Air enters each finger bellows of a therapy glove through this fitting; 100,000 a year. Distances run along the bellows' axis from the middle of its holder, forward positive.

The bellows is soft TPU, with a neck of 11.2 mm bore from -1.5 to 2.7. The nylon holder has a 16.6 mm cup in front and a wall from -3.5 to -6.5 with an 11.5 mm hole. Four sprung teeth, 0.5 mm high, stand in that hole at its rear edge. Behind the holder a soft tube is pushed on, 3 mm bore and 5 mm outside.

The bellows works at up to 150 kPa and pushes backward with 27 N. Under suction it pulls forward with up to 15 N. The joint with the bellows has to stay airtight for good. Assembly is by hand from the front of the holder, without tools.

An airtight joint for good means bonding, so the fitting is TPU like the bellows, but at 60 Shore D, stiff enough for a barb and a snap groove. An 11.15 mm spigot fills the neck over 4.2 mm. At 150 kPa the bore's 15 N shear that lap of 147 mm² with 0.1 MPa.

The two loads get separate faces. A 15.6 mm flange bears on the holder's wall and takes the 27 N. Behind it an 11.3 mm stem passes through the hole, with a groove 0.5 mm deep. Its square rear face sits 0.1 mm behind the teeth and takes the suction. The stem's tapered end spreads the teeth on the way in.

The tube goes on a 3.9 mm barb, 5 mm long, whose 2.6 mm tip leads into the bore. The part is injection moulded in two halves round a core, which leaves a 1.6 mm air way in the barb and a wide chamber ahead of it.

The model, in FreeCAD:

```python
"""Inlet. Is bonded into the bellows' first neck. Its flange bears in the anchor under pressure, and its groove on the pawls under suction."""

import FreeCAD as App
import Part
from FreeCAD import Vector

ROOT_D = 12.4
FOLD_PITCH = 2.4
FOLD_WALL = 0.6
FOLDS = 5
BAND_W = 7
STEP = 17.4  # from clip to clip
FIRST_ROOT = (STEP - FOLDS * FOLD_PITCH) / 2  # from a band's middle
LAP, LAP_PLAY, SPIGOT_BORE = (-1.5, FIRST_ROOT), 0.05, 8.4  # from the middle of its holder
NECK_BORE = ROOT_D - 2 * FOLD_WALL
CLIP_BORE = 16.6
ANCHOR_BACK = 6.5
ANCHOR_HOLE = 11.5
INLET_BACK = 8.8
PAWL_TOOTH = 0.5
BARB_D, BARB_L, BARB_TIP, AIR_D = 3.9, 5, 2.6, 1.6  # for tube of 3 bore, which the tip leads into


def outline(points):
    """A closed polygon to extrude or revolve."""
    corners = [Vector(x, y, 0) for x, y in points]
    return Part.Face(Part.makePolygon(corners + corners[:1]))


def spigot_side():
    """A spigot as (x, radius), from its shoulder over the lead-in to its tip."""
    r = (NECK_BORE - LAP_PLAY) / 2
    return [(LAP[0], r), (LAP[1] - 0.4, r), (LAP[1], r - 0.4)]


def barb(root, sign=1, plain=False):
    """A tube barb as (x, radius), from its root to its tip. A plain one only tapers: its tube is caught between two parts."""
    r = BARB_D / 2
    ridge = [(BARB_L - 1.3, r - 0.15)] if plain else [(BARB_L - 2.4, r - 0.3), (BARB_L - 2.4, r)]
    return [(root + sign * x, y) for x, y in [(0, r - 0.1), *ridge, (BARB_L, BARB_TIP / 2)]]


half, stem, ledge = BAND_W / 2, ANCHOR_HOLE / 2 - 0.1, -ANCHOR_BACK - 0.1
flange, floor = CLIP_BORE / 2 - 0.5, 1.4 - INLET_BACK
outside = [*spigot_side()[::-1], (LAP[0] - 0.05, flange), (0.4 - half, flange), (0.05 - half, flange - 0.4),
           (-half, stem), (ledge + 2, stem), (ledge + 0.8, stem - PAWL_TOOTH), (ledge, stem - PAWL_TOOTH), (ledge, stem), (ledge - 1, stem), (0.1 - INLET_BACK, stem - PAWL_TOOTH)]
inside = [(-INLET_BACK - BARB_L, AIR_D / 2), (floor, AIR_D / 2 + 0.07), (floor, SPIGOT_BORE / 2 - 0.1), (LAP[1], SPIGOT_BORE / 2)]
part = outline(outside + barb(-INLET_BACK, -1) + inside).revolve(Vector(0, 0, 0), Vector(1, 0, 0), 360)

result = part
Part.show(result)
```
